The battery holder of a walking toy hangs on this plate, which also braces the tower's two side sheets from behind. Prising a cell out is the worst load: an estimated 23 N pulling rearward at one side screw.

The datum is the middle of the holder's back, which lies flat on the plate. The holder is 31 mm wide and 57.6 mm long, and has two 2 mm screws, 7 mm above and below the datum. The side sheets are 2 mm thick, centred 10.4 mm left and right, and each takes a 2 mm screw level with the datum. Lower down each sheet has a notch, 2.2 mm front to back, open at the top 28.8 mm below the datum and with its floor at 31.4 mm.

Wires cross the plate's plane from 14 mm above the datum upward, so keep that clear. We build 20,000 a year.

Two side screws on one level would let the plate hinge about them when a cell is prised out. The notches below offer a second hold, so the plate gets a tongue that reaches down into them.

It is 2 mm plywood, cut by laser. The upper part is 31 x 22 mm, as wide as the holder, and ends 11 mm above the datum, under the wires. The tongue is 24 mm wide, enough to span both side sheets, which measure 22.8 mm over their outer faces. It ends 31.2 mm below the datum, 0.2 mm short of the notch floors, and its corners are chamfered by 0.3 mm only to blunt them, as they stand outside the sheets. The tongue finds the notches by sliding down the sheets' rear edges.

The face grain runs along the tongue, because that is the way it bends. All four holes are 2.4 mm, loose on the 2 mm screws, so the tongue can seat before they are tightened.

The part in OpenSCAD (millimetres):

```openscad
// Back plate.

$fn = 96;

SCREW_LOOSE = 2.4;
LEAD_IN = 0.3;
CASE_HALF = 9.4;
PLY = 2;
CORNER_R = 1;
BACK_Z = -10.8;
BACK_W = 31;
BACK_H = 22;
TONGUE_W = 24;                      // the tongue runs down into a notch in each side sheet
TONGUE_END = -42;                   // its end, like BACK_Z, is a height from the motor's output shaft
SIDE_X = CASE_HALF + PLY / 2;       // the middle of a side plate
HOLDER_SCREW_Z = 7;
eps = 0.01;

module outline() {
    offset(r = CORNER_R)
        square([BACK_W - 2 * CORNER_R, BACK_H - 2 * CORNER_R], center = true);
    tongue();
}

module tongue() {
    x = TONGUE_W / 2;
    y = TONGUE_END - BACK_Z;
    polygon([
        [-x, 0],
        [-x, y + LEAD_IN],
        [-x + LEAD_IN, y],
        [x - LEAD_IN, y],
        [x, y + LEAD_IN],
        [x, 0]
    ]);
}

module screw_hole() {
    translate([0, 0, -eps])
        cylinder(d = SCREW_LOOSE, h = PLY + 2 * eps);
}

difference() {
    linear_extrude(PLY) outline();
    for (x = [-SIDE_X, SIDE_X])
        translate([x, 0, 0]) screw_hole();
    for (y = [-HOLDER_SCREW_Z, HOLDER_SCREW_Z])    // the holder's screws
        translate([0, y, 0]) screw_hole();
}
```
